Design the end plate by which a light aluminium arm is bolted to its lifting slide. Datums: the arm's underside and its vertical middle plane.

On the arm's side it meets two upright sheets, 4 mm thick and 302 high, whose outer faces are 40 mm either side of the middle, and a 5 mm floor between them. On the other side is a machined block, 140 wide, from 50 to 305 high. It has M10 threads 56 mm either side of the middle at heights 67, 177 and 287, and two 10 mm dowels stand out of it, 56 mm to one side, at 123 and 233. They only place the arm until it is clamped; allow 0.1 mm for our jigs.

Three sensor leads pass at 225 on the middle plane, in a grommet for a 24 mm hole. The block has a 32 mm hole there, which also clears the grommet's lip.

Worst case is an emergency stop: 2,000 N m, pulling the top away from the block. We make twelve a year.

The plate has to weld to aluminium sheet, so I cut it by laser from 12 mm 5052. It is 140 mm wide like the block and 314 high, 6 mm more than the arm at top and bottom to give the weld a ledge.

If the arm tips about the block's lower edge, the screws stand 17, 127 and 237 mm away, and each of the top two pulls with about 3.3 kN. Each sits 16 mm outside the sheet that loads it, so the plate bends with 52 N m. Spread over some 45 mm of 12 mm plate that is 48 MPa, which 5052 still carries beside a weld, where it has lost its temper.

The same 16 mm leaves 8 mm between screw head and sheet, so the heads are reached from outside the arm. Screw holes are 11 mm and dowel holes 10.2, with a lead-in. They are made after welding, because the heat would move them.

The part in CadQuery (millimetres):

```python
"""Arm root, drawn lying flat with the block's side up; y runs up from the arm's underside.

The heights ending in _Z count from the floor, and ARM_Z is that of the arm's underside.
"""

import cadquery as cq

DOWEL_FREE = 10.2
BLOCK_DEPTH = 140
ROOT_BOLT_Y, ROOT_BOLT_Z, ROOT_EYE_Z, ROOT_EYE_D, ROOT_DOWEL_Z = 56, (2252, 2362, 2472), 2410, 24, (2308, 2418)
ARM_Z = 2185
ROOT_T, ROOT_OVER = 12, 6
ARM_DEEP = 302
CLEAR = {4: 4.5, 5: 5.5, 6: 6.6, 8: 9, 10: 11, 12: 13.5, 20: 22}
LEAD_IN = 0.5

ROOT_BOLTS = [(s * ROOT_BOLT_Y, z) for z in ROOT_BOLT_Z for s in (-1, 1)]
ROOT_DOWELS = [(ROOT_BOLT_Y, z) for z in ROOT_DOWEL_Z]

result = (
    cq.Workplane("XY", origin=(0, ARM_DEEP / 2, 0))
    .box(BLOCK_DEPTH, ARM_DEEP + 2 * ROOT_OVER, ROOT_T, centered=(True, True, False))
    .edges("|Z")
    .fillet(12)
    .faces(">Z")
    .workplane(origin=(0, -ARM_Z, ROOT_T))
    .pushPoints(ROOT_BOLTS)
    .hole(CLEAR[10])
    .pushPoints(ROOT_DOWELS)
    .cskHole(DOWEL_FREE, DOWEL_FREE + 2 * LEAD_IN, 90)
    .pushPoints([(0, ROOT_EYE_Z)])
    .hole(ROOT_EYE_D)
)
```
